This is the moving jaw of a small wire gripper. An air cylinder pulls it back through a fixed tube, so that its head traps 0.8 mm copper wire on the tube's nose.

- Datum: the tube's nose. The tube is 12.03 mm outside, with a cup 10 mm across and 1.2 mm deep in the nose, then a 6.1 mm guide bore that ends 56 mm behind the nose.
- A spring with 6.4 mm inside diameter surrounds the rest of the rod.
- The cylinder's piston rod ends 142 mm behind the datum when the jaw is shut. It has an M6 hole, 12 mm deep.
- The jaw opens 5 mm forward.
- Pull when shut: 141 N from the cylinder and 76 N from the spring.
- The wire must not slip, and the joint to the piston must not work loose.
- 80 a year.

A head on a long stem is a turning job. The stem is 6 mm across, for 0.1 mm of play in the guide bore and room inside the spring. The pull of 217 N puts about 11 MPa on the M6 thread's 20 mm², so strength is no concern; wear is. That is why it is 42CrMo4, nitrided and ground, with the threaded end left soft.

The head is 12 mm across to match the tube. Behind it a spigot, 8.4 mm across and 1.2 mm high, enters the tube's cup with 0.8 mm all round. The wire has to bend over that step, which holds it better than a flat pinch.

The stem reaches 154 mm behind the nose, so its end meets the bottom of the piston rod's hole. It locks there only if it is tightened, and a round, smooth head would give a tool no hold. So the head's front face has a hexagon socket, 4 mm across flats and 3 mm deep, which leaves 1.2 mm of the 7 mm face outside its corners. Even so, the key only seats the stem, because the piston rod is round and turns in its cylinder. What keeps the joint from working loose is medium-strength threadlocker, put on clean threads and cured before the jaw is used.

The part in CadQuery (millimetres):

```python
"""Gripper rod."""

import cadquery as cq

CARRIER_AT = 160
CARRIER_T = 24
GRIPPER_AT = 36
GRIPPER_D = 12
JAW_SPIGOT = 8.4
JAW_STEP = 1.2
JAW_KEY = 4
JAW_KEY_DEEP = 3

length = CARRIER_AT + CARRIER_T + 6 - GRIPPER_AT

rod = (
    cq.Workplane("XY", origin=(0, 0, -4))
    .circle(GRIPPER_D / 2)
    .extrude(4)
    .faces("<Z")
    .chamfer(2.5)
    .union(cq.Workplane("XY").circle(JAW_SPIGOT / 2).extrude(JAW_STEP))
    .union(cq.Workplane("XY").circle(6 / 2).extrude(length))  # M6 at the end, seated on the bottom of the piston rod's hole and set with threadlocker
    .cut(cq.Workplane("XY", origin=(0, 0, -4)).polygon(6, 2 * JAW_KEY / 3**0.5).extrude(JAW_KEY_DEEP))  # hexagon socket, to screw the stem home
)

result = rod
```
